- Needed: 300 a year, two per robot, the same piece left and right.
- It closes the gap between a flat metal wall behind a driven wheel and the plastic body outside it. Rain and wheel spray must not reach the electronics behind the wall.
- Datum: wheel centre, y forward, z up, mm. The gap is 7 and varies with the moulding. The body also slides up to 3 along the wall as it warms.
- The metal wall is an arch of radius 193, cut off at y ±182.5 and z 40, with a tongue from y -86 to 86 up to z 334.
- The body's inner face is flat outside radius 186. Further in it curves away from the wall.
- The body has a round grille, 104 across, at (20, 268). Behind it the wall has an air window 76 × 62 at (0, 268).
- Water that enters the grille must leave into the wheel arch.

The gap varies and one side slides, so I use soft closed-cell foam, 10 thick and squeezed to 7. The laser cuts it from sheet in one piece, with no joints to leak.

The arch band runs from radius 176 to 193. Its outer edge follows the metal wall. Over most of the arch the outer 7 mm press on the body's flat face, and 4 of them still do after a 3 mm slide. At the two feet, where the wall is cut off, less than 1 mm is flat, and the foam has to seal on the start of the curve.

Above the arch the foam frames a pocket, 132 × 112, from y -56 to 76. This takes in both the grille and the air window, whose centres are 20 apart, and leaves a 10 mm wall at the sides and top. Rain that passes the grille collects in the pocket. A slot 8 wide, straight below the grille's middle, lets it fall through the arch band to the wheel. Without the slot the pocket would fill up to the grille's lowest opening, which is still below the air window, and spill down the outside of the body instead of into the arch.

The part in FreeCAD (millimetres):

```python
"""Well seal. Between wheel well and shell: round the arch, and round a pocket behind the grille that drains into the arch.
The origin is on the ground, 150 below the wheel's centre; x is forward, y up, and z runs through the foam's thickness."""

import FreeCAD as App
import Part
from FreeCAD import Vector

TYRE_D = 300
AXLE_Z = TYRE_D / 2
BASE_Z = 190
WELL_HALF = 182.5
WELL_R = 193
WELL_TOP = 484
WELL_TONGUE = 86
SHELL_SEAL = 10
GRILLE = (20, 418)
GRILLE_D = 104


def oblong(w, h, r=0, at=(0, 0)):
    """A block as thick as the seal, centred on at, with its upright edges rounded by r."""
    block = Part.makeBox(w, h, SHELL_SEAL, Vector(at[0] - w / 2, at[1] - h / 2, 0))
    if r > 0:
        upright = [e for e in block.Edges if abs(e.CenterOfMass.z - SHELL_SEAL / 2) < 1e-4]
        block = block.makeFillet(r, upright)
    return block


def well_outline(y0):
    """The wheel's arch, and a tongue from y0 forward that reaches up behind the grille."""
    arch = Part.makeCylinder(WELL_R, SHELL_SEAL, Vector(0, AXLE_Z, 0))
    tongue = oblong(WELL_TONGUE - y0, WELL_TOP - AXLE_Z, 10, ((WELL_TONGUE + y0) / 2, (WELL_TOP + AXLE_Z) / 2))
    bounds = oblong(2 * WELL_HALF, WELL_TOP - BASE_Z, 0, (0, (WELL_TOP + BASE_Z) / 2))
    return arch.fuse(tongue).removeSplitter().common(bounds)


half = GRILLE_D / 2 + 4
seal = well_outline(-half - 10)
seal = seal.cut(Part.makeCylinder(WELL_R - 17, SHELL_SEAL, Vector(0, AXLE_Z, 0)))
seal = seal.cut(oblong(2 * half + GRILLE[0], 2 * half, 10, (GRILLE[0] / 2, GRILLE[1])))
seal = seal.cut(oblong(8, GRILLE[1] - AXLE_Z, 0, (GRILLE[0], (GRILLE[1] + AXLE_Z) / 2)))

result = seal.removeSplitter()
Part.show(result)
```
